Two leaning legs of a spraying drone try to spread when it lands. Design the cross-member that ties them. Datum: the middle of the member, x across, z up.

The leg axes pass through x = ±262, z = +17.6 and lean 16 degrees, tops inward. A fitting on each leg offers a 16 mm round socket, square to the leg and falling inward. Its mouth is 38 mm from the leg's axis, and an M4 cross bolt runs fore and aft 27 mm from that axis. The 25 mm leg passes through the fitting.

At x = 0 a saddle for a 16 mm round member takes a vertical M4 bolt. A flat sensor bracket hangs underneath from x = 72 to 178, on vertical M4 bolts at 81 and 169. Hard landings pull the member with 240 N. Mud and pesticide are normal. We need 800 a year.

The sockets and saddle call for 16 mm round, so I use 6061-T6 tube with a 1.5 mm wall, anodised against the chemicals. The ends must enter sockets tilted by 16 degrees while the middle stays level for the bracket, so the tube has one 16-degree bend near each end.

The bend radius is 80 mm. That stretches the outer fibre by 8/80 = 10%, close to what T6 temper stands, so I go no tighter. The middle stays straight to x = 189, past the bracket's edge at 178. Each end stops 13.5 mm from the leg's axis, 1 mm clear of the leg.

The pull acts 17.6 mm above the middle run: 240 × 17.6 = 4.2 N m. At a vertical bolt hole, with about 138 mm³ left, that is 31 MPa, plus 4 MPa of tension. The holes are drilled in a jig after bending, so they line up with the finished shape.

The part in CadQuery (millimetres):

```python
"""Brace."""

import math
import cadquery as cq

SIDES = (-1, 1)
CLEAR = {3: 3.4, 4: 4.5, 5: 5.3, 6: 6.2}
GEAR_WALL = 1.5
SKID_X = 320
LEG_LEAN = 16
BRACE_D, BRACE_AT, BRACE_KNEE, BRACE_R, BRACE_START = 16, 210, 64, 80, 13.5
BRACE_BOLT = 27
RADAR_X = 125
RADAR_BOLT = 44

LEAN = math.radians(LEG_LEAN)


def brace_point(side, inward):
    """A point (x, z) of the brace's raised end, which stands square to the leg."""
    x = SKID_X - BRACE_AT * math.sin(LEAN) - inward * math.cos(LEAN)
    return side * x, (BRACE_KNEE - inward) * math.sin(LEAN)


# The bends begin and end this far from the knees
BEND = BRACE_R * math.tan(LEAN / 2)
KNEE_X = brace_point(1, BRACE_KNEE)[0]
START = brace_point(-1, BRACE_START)

path = (
    cq.Workplane("XZ")
    .moveTo(*START)
    .lineTo(*brace_point(-1, BRACE_KNEE - BEND))
    .tangentArcPoint((BEND - KNEE_X, 0), relative=False)
    .lineTo(KNEE_X - BEND, 0)
    .tangentArcPoint(brace_point(1, BRACE_KNEE - BEND), relative=False)
    .lineTo(*brace_point(1, BRACE_START))
)

end_plane = cq.Plane(
    origin=(START[0], 0, START[1]),
    xDir=(0, 1, 0),
    normal=(math.cos(LEAN), 0, -math.sin(LEAN)),
)
brace = (
    cq.Workplane(end_plane)
    .circle(BRACE_D / 2)
    .circle(BRACE_D / 2 - GEAR_WALL)
    .sweep(path)
)

leg_holes = (
    cq.Workplane("XZ")
    .pushPoints([brace_point(side, BRACE_BOLT) for side in SIDES])
    .circle(CLEAR[4] / 2)
    .extrude(BRACE_D, both=True)
)
upright_holes = (
    cq.Workplane("XY")
    .pushPoints([(x, 0) for x in (0, RADAR_X - RADAR_BOLT, RADAR_X + RADAR_BOLT)])
    .circle(CLEAR[4] / 2)
    .extrude(BRACE_D, both=True)
)

result = brace.cut(leg_holes).cut(upright_holes)
```
